- Carries six swinging blades under a robotic mower; 15,000 a year.
- Datum: flat face of the drive hub; distances downward, in mm.
- Hub: spigot Ø18, 3 long; three M4 threads on Ø28. The spindle's own screw ends at about 8.
- Blades: pivots evenly spaced at radius 85. Each reaches 25 one way and 12 the other, is 18 wide, and must turn full circle. Three seat at 13.8, facing down; three at 5.8, facing up; alternating.
- Blade screws: M4, entering 6 deep from each seat; replaced often.
- 2,600 rpm both ways. About 17 N outward at each pivot, plus strikes on stones and roots.
- Wet grass; owners remove the disc.

Stones will hit this disc, so it needs toughness as well as stiffness. PA6-GF30 gives both, and moulding makes the dish, bosses and rim in one shot.

The centre is a 3 mm plate with an 18.3 mm bore. From there the disc slopes down to a flat ring between the two blade levels. This lifts the centre screws out of the grass. The flat begins at radius 56, while the corner of a folded blade reaches in to radius 58, so every blade can turn full circle.

Six bosses, 8 mm long, stand out on both sides of the ring and give the two seats. Their 5.6 mm holes take brass M4 inserts, because threads in nylon would not survive repeated blade changes.

The disc is 188 mm across, so the blades reach 16 mm past it. A low upturned rim stiffens the edge and stays 0.8 mm under the upper blades. Alone, it would leave a slot beside each boss, 1.7 mm deep and only 0.27 mm wide at its foot, and the thin mould steel that forms it would soon chip in glass-filled nylon. So a solid bridge, 10 mm wide and as high as the rim, joins each boss to it. On either side of the bridge, the steel is about 3 mm thick at its narrowest.

CAD program (OpenSCAD, mm):

```openscad
// Blade disc. Z points up from the lawn, along the spindle's axis; the drive hub's flat face, the brief's datum, lies at z = 75.

$fn = 96;
eps = 0.01;

WALL = 3; // plate, ring and the plastic round each insert
BLADE_INSERT_D = 5.6; // hole of a heavy M4 insert
CUT_HIGH = 60;
BLADE_R = 85;
DISC_R = 94;
SHOULDER_L = 1.2;
DISC_BOSS_Z = [CUT_HIGH + SHOULDER_L, CUT_HIGH + SHOULDER_L + 8];
DISC_HUB_Z = 75;
DISC_SCREW_R = 14;
HUB_ROWS = [[18, 72], [38, DISC_HUB_Z], [18, 83], [15, 92], [15, 95]]; // [diameter, from z]

low = DISC_BOSS_Z[0];
high = DISC_BOSS_Z[1];
web = (low + high - WALL) / 2;
bore = HUB_ROWS[0][0] / 2 + 0.15;
top = DISC_HUB_Z;

module circle_of(radius, count) {
    for (k = [0 : count - 1])
        rotate([0, 0, 360 * k / count])
            translate([radius, 0, 0])
                children();
}

// A round boss or hole of diameter d at z0, narrowing toward z1 by the draft.
module cone(z0, z1, d, draft = 0) {
    height = abs(z1 - z0);
    translate([0, 0, z0])
        mirror([0, 0, z1 < z0 ? 1 : 0])
            cylinder(h = height, r1 = d / 2, r2 = d / 2 - height * tan(draft));
}

module plate() {
    rotate_extrude($fn = 360)
        polygon([
            [bore, top],
            [28.4, top],
            [56.4, web + WALL],
            [DISC_R - 3, web + WALL],
            [DISC_R - 2.4, high - 0.8],
            [DISC_R - 0.2, high - 0.8],
            [DISC_R, web],
            [56, web],
            [28, top - WALL],
            [bore, top - WALL]
        ]);
}

// joins boss and rim, where a slot would need too thin a mould steel
module bridge() {
    rotate([90, 0, 90])
        linear_extrude(height = 7)
            polygon([[-5, web + 1], [5, web + 1], [4.9, high - 0.8], [-4.9, high - 0.8]]);
}

difference() {
    union() {
        plate();
        circle_of(BLADE_R, 6) {
            for (z = [low, high])
                cone(web + 1, z, BLADE_INSERT_D + 2 * WALL, 2);
            bridge();
        }
    }
    circle_of(BLADE_R, 6)
        cone(low - eps, high + eps, BLADE_INSERT_D);
    circle_of(DISC_SCREW_R, 3)
        cone(top - WALL - eps, top + eps, 4.5);
}
```
